It closes a 42 mm square stepper motor at the back and holds its encoder and plugs. Datum: the stator's rear face; plugs on top.

- Stator: 26 mm bore to centre on. Its four corners are cut off, 7.5 mm at 45°, which leaves room for ears on the housing. Coil ends reach 4.5 mm back, within an octagon 36.8 mm across flats. A lead plug, 9.9 × 4.4, comes through 15.6 below the axis.
- Bearing 16 × 5, from 0 to 5, then 1 mm for a spring washer. Behind the bearing the shaft is 5 mm in diameter and runs on to 26.5, where it carries the code disc.
- Four M3 × 45 screws on a 31 mm square clamp the motor; their heads bear at 8.5.
- Encoder board, 29 mm square, at 28.5, on two M2.5 spacers at (11, −11) and (−11, 11).
- D-sub at 14.5: body 19.2 × 10.6, M3 posts 25 apart. M12 × 1 plug at 42.
- Code disc's set screw, reached from the side at 23.
- Lid at 54, two M2.5.

IP40. 1,000 a year.

One piece is both bearing shield and encoder case, so there is no joint between them to seal or align. It is 6061, extruded to the outline, sawn, milled and bored, then painted.

A 1 mm boss enters the stator's bore. The 16 mm bearing seat is bored in line with it, which centres the rotor in the stator. Behind the coils, a 3 mm floor parts them from the bay.

The bay is 36 mm square and 45.5 mm deep. All its corners have a radius of 6.5 mm, so a 12 mm cutter reaches the bottom. Two ribs on the side walls give the lid's screws their threads. The walls are 3 mm, enough for the plugs' fine thread and posts.

The M3 × 45 screws are too short to start at the rear, so 6 mm bores in the corners let their heads down to the floor. An M4 hole in the side admits the key for the code disc and is plugged afterwards.

The model, in CadQuery:

```python
"""Rear housing."""

from math import cos, pi, radians, sin, tan
import cadquery as cq

PITCH = {2.5: 0.45, 3: 0.5, 4: 0.7, 5: 0.8, 6: 1}
CLEARANCE_HOLE = {2.5: 2.9, 3: 3.4, 4: 4.5}
HEAD_SEAT = {3: 6, 4: 8}
DRILL_POINT = tan(radians(20)) / 2
SINK = 1.15
LEAD_IN = 0.3
SLIDE = 0.03
B688 = (8, 16, 5, 10.6, 13.4)
MOTOR_SIDE, MOTOR_CORNER_D = 42, 54
TIE_M, TIE_SQUARE = 3, 31
REAR_L = 54
EAR_L, EAR_D = 1.8, 50
STATOR_BORE = 26
BOSS_H = 1
POLES = 8
COIL_ROOM_R, COIL_ROOM_DEPTH, COIL_ROOM_FILLET = 19, 5.5, 3
REAR_HOLE_D = 6
WAVE_FITTED = 1
SHIELD_T, BAY_W, BAY_FILLET = 8.5, 36, 6.5
RIB_X = 17.5
RIB_D = 5
LID_M = 2.5
LID_THREAD = 6
LEAD_SLOT_L, LEAD_SLOT_W = 15, 4.8
DISC_Z = 26
DISC_HUB_L = 8.5
DISC_SET_Z = 5.5
KEYHOLE_M = 4
SPACER_M = 2.5
SPACER_XY = 11
DSUB_Z, M12_Z = 14.5, 42
POST_PITCH = 25
POST_M = 3
WINDOW_L, WINDOW_W, WINDOW_FILLET = 19.8, 11.2, 2.5
M12_D = 12


def square(size):
    return [(sx * size / 2, sy * size / 2) for sx, sy in ((1, 1), (-1, 1), (-1, -1), (1, -1))]


TIE_HOLES = square(TIE_SQUARE)
RIBS = [(RIB_X, 0), (-RIB_X, 0)]
SPACERS = [(SPACER_XY, -SPACER_XY), (-SPACER_XY, SPACER_XY)]
HEADER_Y = -(BAY_W - LEAD_SLOT_W) / 2
KEYHOLE_Z = DISC_Z - DISC_HUB_L + DISC_SET_Z


def cutter(way, *corners):
    """The room of a hole that goes along z (way = 1) or against it (-1), from its wall's corners (diameter, depth)."""
    points = [(0, 0)] + [(d / 2, way * depth) for d, depth in corners]
    return cq.Workplane("XZ").polyline(points).close().revolve(360, (0, 0), (0, 1))


def seat(d, depth, way, lead_in):
    return cutter(way, (d + 2 * lead_in, 0), (d, lead_in), (d, depth), (0, depth))


def tapped(m, depth, way, sink=SINK):
    """A blind thread, drilled three pitches deeper."""
    core, bottom = m - PITCH[m], depth + 3 * PITCH[m]
    mouth = [(m * sink, 0), (m, m * (sink - 1) / 2)]
    return cutter(way, *mouth, (m, depth), (core, depth), (core, bottom), (0, bottom + DRILL_POINT * core))


def cornered_square(side, corner_d, length):
    return (
        cq.Workplane("XY")
        .rect(side, side)
        .extrude(length)
        .intersect(cq.Workplane("XY").circle(corner_d / 2).extrude(length))
    )


def ears():
    return cornered_square(MOTOR_SIDE, MOTOR_CORNER_D, -EAR_L).cut(
        cq.Workplane("XY").circle(EAR_D / 2).extrude(-EAR_L)
    )


def coil_room():
    corner_r = COIL_ROOM_R / cos(pi / POLES)
    angles = [(2 * i + 1) * pi / POLES for i in range(POLES)]
    return (
        cq.Workplane("XY")
        .polyline([(corner_r * cos(a), corner_r * sin(a)) for a in angles])
        .close()
        .extrude(COIL_ROOM_DEPTH)
        .edges("|Z")
        .fillet(COIL_ROOM_FILLET)
        .cut(cq.Workplane("XY").circle((STATOR_BORE - SLIDE) / 2).extrude(COIL_ROOM_DEPTH))
    )


def encoder_bay():
    floor = cq.Workplane("XY", origin=(0, 0, SHIELD_T))
    return (
        floor.rect(BAY_W, BAY_W)
        .extrude(REAR_L)
        .cut(cq.Workplane("XY", origin=(0, 0, SHIELD_T)).pushPoints(RIBS).circle(RIB_D / 2).extrude(REAR_L))
        .edges("|Z")
        .filter(lambda e: abs(e.Center().y) > 1)
        .fillet(BAY_FILLET)
    )


od, width = B688[1:3]
boss = (
    cq.Workplane("XY")
    .circle((STATOR_BORE - SLIDE) / 2)
    .extrude(-BOSS_H)
    .faces("<Z")
    .edges()
    .chamfer(LEAD_IN)
)
rear = (
    cornered_square(MOTOR_SIDE, MOTOR_CORNER_D, REAR_L)
    .union(ears())
    .cut(coil_room())
    .union(boss)
    .cut(seat(od, BOSS_H + width + WAVE_FITTED, 1, LEAD_IN).translate((0, 0, -BOSS_H)))
    .cut(encoder_bay())
    .faces(">Z")
    .workplane(origin=(0, 0, REAR_L))
    .hole(REAR_HOLE_D)
    .pushPoints(TIE_HOLES)
    .cboreHole(CLEARANCE_HOLE[TIE_M], HEAD_SEAT[TIE_M], REAR_L - SHIELD_T)
)
for x, y in RIBS:
    rear = rear.cut(tapped(LID_M, LID_THREAD, -1).translate((x, y, REAR_L)))

lead_slot = (
    cq.Workplane("XY", origin=(0, HEADER_Y, COIL_ROOM_DEPTH))
    .slot2D(LEAD_SLOT_L, LEAD_SLOT_W)
    .extrude(SHIELD_T - COIL_ROOM_DEPTH)
)
spacer_holes = (
    cq.Workplane("XY", origin=(0, 0, COIL_ROOM_DEPTH))
    .pushPoints(SPACERS)
    .circle(SPACER_M / 2)
    .extrude(SHIELD_T - COIL_ROOM_DEPTH)
)
rear = rear.cut(lead_slot).cut(spacer_holes)

wall = (MOTOR_SIDE - BAY_W) / 2 + BAY_FILLET / 2
window = (
    cq.Workplane("XZ", origin=(0, MOTOR_SIDE / 2, DSUB_Z))
    .rect(WINDOW_L, WINDOW_W)
    .extrude(wall)
    .edges("|Y")
    .fillet(WINDOW_FILLET)
)
posts = (
    cq.Workplane("XZ", origin=(0, MOTOR_SIDE / 2, DSUB_Z))
    .pushPoints([(-POST_PITCH / 2, 0), (POST_PITCH / 2, 0)])
    .circle(POST_M / 2)
    .extrude(wall)
)
m12 = cq.Workplane("XZ", origin=(0, MOTOR_SIDE / 2, M12_Z)).circle(M12_D / 2).extrude(wall)
rear = rear.cut(window).cut(posts).cut(m12)

keyhole = (
    cq.Workplane("YZ", origin=(MOTOR_SIDE / 2, 0, KEYHOLE_Z))
    .circle(KEYHOLE_M / 2)
    .extrude(-MOTOR_SIDE / 2)
)
rear = rear.cut(keyhole)

result = rear
```
